Each half of a wafer box's door is a tray with a latch inside. This part closes one half, and the port's turned key pulls the door off by it; allow 10 N outward. The same part must fit the other half turned by 180°. 60,000 a year.

From the door's centre, seen from outside: u right, v up, depth inward.
- Tray mouth: u 49.7 to 179.5, v ±150.5; walls close in by 3°. Support ribs at depth 3.
- Wall openings 13 wide, from depth 13.75: at u 66 and 96 top and bottom, and at v ±36 on the side. Two lugs at v ±36, outer face u 100, have the same.
- Key opening: 5.3 × 14 upright, at u 129, v 0.
- Latch arms at u 129, outer face depth 4.2; their 39 wide notches cut the tray's edge.
- Round pad, 32.4 across, at u 70, v −105.

It comes off for washing.

Clear PC lets staff see the latch and is tough enough for snaps that are opened again. The part is an injection moulded plate, 3 thick, lying on the tray's ribs flush with the door's face.

Eight hooks, 12 wide, hold it. Four sit at its ends and four round the key, where the pull acts. Each is 1.5 thick at the root, and its barb reaches 0.8 into the wall at 11 below the plate. The strain is 1.5 × 1.5 × 0.8 / 11² = 1.5%, low enough for repeated use. Openings over the two inner hooks let a blade free them.

Tongues 38 wide close the arm notches. Low ribs end 0.3 above the arms and keep them from lifting. The key opening has a 1 mm lead-in at 45°. A round-ended cut, 33.2 wide and open to the inner edge, clears the pad. Nothing else depends on which half it closes, so one tool makes both covers.

CAD program (build123d, mm):

```python
"""Latch cover. Closes one half of the door and carries it on the port's key; it unhooks for washing and repair."""

from math import radians, tan
from build123d import *

DRAFT = 0.6
SUB, KEEP = Mode.SUBTRACT, Mode.INTERSECT
DOOR_W = 365
DOOR_H = 307
DOOR_R = 20
DOOR_DRAFT = 3
KEY_X = 129
KEY_SLOT = (14, 5.3)
PIN_AT = (70, -105)
CUP_D = 32
LEAD_IN = 1
SKIN = 3
HUMP = (96, 256)
ARM_Z = -7.8
ARM_T = 3.6
TIP_W = 38
HOOKS, HOOK_W, HOOK_Z, HOOK_BARB, KEY_HOOK_Y, LUG_X = (66, 96), 12, -14, 0.8, 36, 100


def outline(points, plane=Plane.XY):
    """A face through (u, v) or (u, v, corner radius)."""
    with BuildSketch(plane) as s:
        Polygon(*[p[:2] for p in points], align=None)
        for p in points:
            if len(p) > 2:
                fillet(s.vertices().sort_by_distance((*p[:2], 0))[0], p[2])
    return s.sketch


def block(plane, u, v, depth, draft=DRAFT, mode=Mode.ADD, r=0):
    """A drafted block that stands on the plane, between u[0], u[1] and v[0], v[1]."""
    corners = [(u[0], v[0]), (u[1], v[0]), (u[1], v[1]), (u[0], v[1])]
    return extrude(outline([(*c, r) if r else c for c in corners], plane), depth, taper=draft, mode=mode)


def about(middle, width):
    return middle - width / 2, middle + width / 2


COVER_EDGE = DOOR_H / 2 - SKIN - 1.3
HOOK_LEAN = -(HOOK_Z + SKIN) * tan(radians(DOOR_DRAFT))
HOOK_FACE = DOOR_H / 2 - SKIN + HOOK_Z * tan(radians(DOOR_DRAFT))  # the wall at the height of the barb
RIM_HOOKS = [Pos(x, 0) * Rot(0, 0, turn) for x in HOOKS for turn in (0, 180)]
RIM_HOOKS += [Pos((DOOR_W - DOOR_H) / 2, y) * Rot(0, 0, -90) for y in (-KEY_HOOK_Y, KEY_HOOK_Y)]
LUG_HOOKS = [Pos(LUG_X + HOOK_FACE, y) * Rot(0, 0, 90) for y in (-KEY_HOOK_Y, KEY_HOOK_Y)]


def hook_room():
    """The room over a hook's barb, through which a blade frees it."""
    with BuildPart() as p:
        block(Plane.XY.offset(HOOK_Z), about(0, HOOK_W + 1), (COVER_EDGE + HOOK_LEAN, COVER_EDGE + 3.5), -HOOK_Z, -DOOR_DRAFT)
    return p.part


x0, x1, under = HUMP[0] / 2 + SKIN, COVER_EDGE + (DOOR_W - DOOR_H) / 2, Plane.XY.offset(-SKIN)
with BuildPart() as hook:
    e, tip = COVER_EDGE, HOOK_FACE + HOOK_BARB
    leg = [(e - 1.5, -SKIN), (e, -SKIN), (e + HOOK_LEAN, HOOK_Z), (tip, HOOK_Z), (tip, HOOK_Z - 0.6), (e + 0.4, HOOK_Z - 3), (e - 0.6, HOOK_Z - 3)]
    extrude(outline(leg, Plane.YZ), HOOK_W, both=True)
    block(under, about(0, HOOK_W), (e - 9, e + 9), -15, mode=KEEP)
with BuildPart() as p:
    with BuildSketch(under):
        add(outline([(x0, -e), (x1, -e, DOOR_R - SKIN), (x1, e, DOOR_R - SKIN), (x0, e)]))
        with Locations((KEY_X, 0)):
            Rectangle(TIP_W, DOOR_H - 0.5)
            Rectangle(*KEY_SLOT, rotation=90, mode=SUB)
        with Locations((PIN_AT[0] - CUP_D / 2, PIN_AT[1])):
            SlotCenterToCenter(CUP_D, CUP_D + 1.2, mode=SUB)
    extrude(amount=SKIN)
    block(Plane.XY, about(KEY_X, KEY_SLOT[1] + 2 * LEAD_IN), about(0, KEY_SLOT[0] + 2 * LEAD_IN), -LEAD_IN, 45, SUB)
    add([at * hook_room() for at in LUG_HOOKS], mode=SUB)
    add([at * hook.part for at in RIM_HOOKS + LUG_HOOKS])
    with BuildSketch(under):  # low ribs hold the arms down
        with Locations((KEY_X, 0)), GridLocations(12, 165, 2, 2):
            Rectangle(2, 135)
    extrude(amount=ARM_Z + ARM_T + SKIN + 0.3)

result = p.part
```
